- Environment: inside a driverless truck's front skirt, dry and dusty.
- The part holds a small safety scanner that looks out through a window in the skirt's wall. The scanner mustn't shift, or its field moves.
- Datum: the wall's inner face, at the window's middle. The window is 82 mm wide and 48 mm high, in 4 mm steel. From its lower edge a slot 54 mm wide runs 40 mm further down, for the scanner's optics; the datum leaves this slot out.
- The scanner's back must sit 20 mm behind the datum. Its case is 80 mm wide and 46 mm high, and it weighs 0.6 kg.
- The back has two M5 threads, 20 mm left and right of the middle, 10 mm deep. Its cable leaves at the middle through a 14 mm push-in bush.
- The next part behind is 39 mm from the wall.
- A foot may push the scanner inward with 300 N.
- One per truck, 300 a year.

The scanner's back lies behind the window, so something has to bridge the opening. A shallow U does it: 3 mm S235, laser-cut and bent twice, with its two legs welded to the wall.

It is 96 mm wide, so the legs land 4 mm outside the window's edges and leave 5 mm beside the case. They are 23 mm deep over all; less the sheet, that puts the scanner's back at 20 mm. The strip is 46 mm high, like the case. Behind it 16 mm stay free for screw heads and cable.

The base has a 5.5 mm hole at 20 mm each side and a 14 mm hole for the bush. If the 300 N push acted at the middle of the 90 mm span, the section through that hole would see 6.75 N m, or about 140 MPa. S235 doesn't yield there, so the scanner keeps its aim.

CAD program (CadQuery, mm):

```python
"""Nose bracket. Bridges the skirt's window from behind, and carries the nose scanner.
The origin is the middle of the base's rear face. Y points up, and Z forward to the wall, whose inner face is at Z = 23."""

import cadquery as cq

SIDES = (-1, 1)
CLEAR = {3: 3.4, 4: 4.5, 5: 5.5, 6: 6.6, 8: 9, 10: 11, 12: 13.5, 16: 17.5}  # ISO 273 clearance holes
SKIRT_FRONT = -213
SKIRT_T = 4
NOSE_HALF = 50
NOSE_DEEP = 56
NOSE_SCREW_Y = 20
NOSE_BODY = (80, 46)
NOSE_BACK = SKIRT_FRONT - NOSE_DEEP + NOSE_BODY[0]  # the scanner's back lies inside the skirt
SHEET = 3


def block(width, height, bottom, radius):
    """A block with its two lower long edges rounded."""
    return (
        cq.Workplane("XY", origin=(0, 0, bottom))
        .box(width, NOSE_BODY[1], height, centered=(True, True, False))
        .faces("<Z")
        .edges("|Y")
        .fillet(radius)
    )


half, depth = NOSE_HALF - 2, NOSE_BACK + SHEET - SKIRT_FRONT - SKIRT_T

result = (
    block(2 * half, depth, 0, 2 * SHEET)
    .cut(block(2 * (half - SHEET), depth - SHEET, SHEET, SHEET))
    .faces("<Z")
    .workplane(origin=(0, 0, 0))
    .pushPoints([(s * NOSE_SCREW_Y, 0) for s in SIDES])
    .hole(CLEAR[5])
    .faces("<Z")
    .workplane(origin=(0, 0, 0))
    .hole(14)
)
```
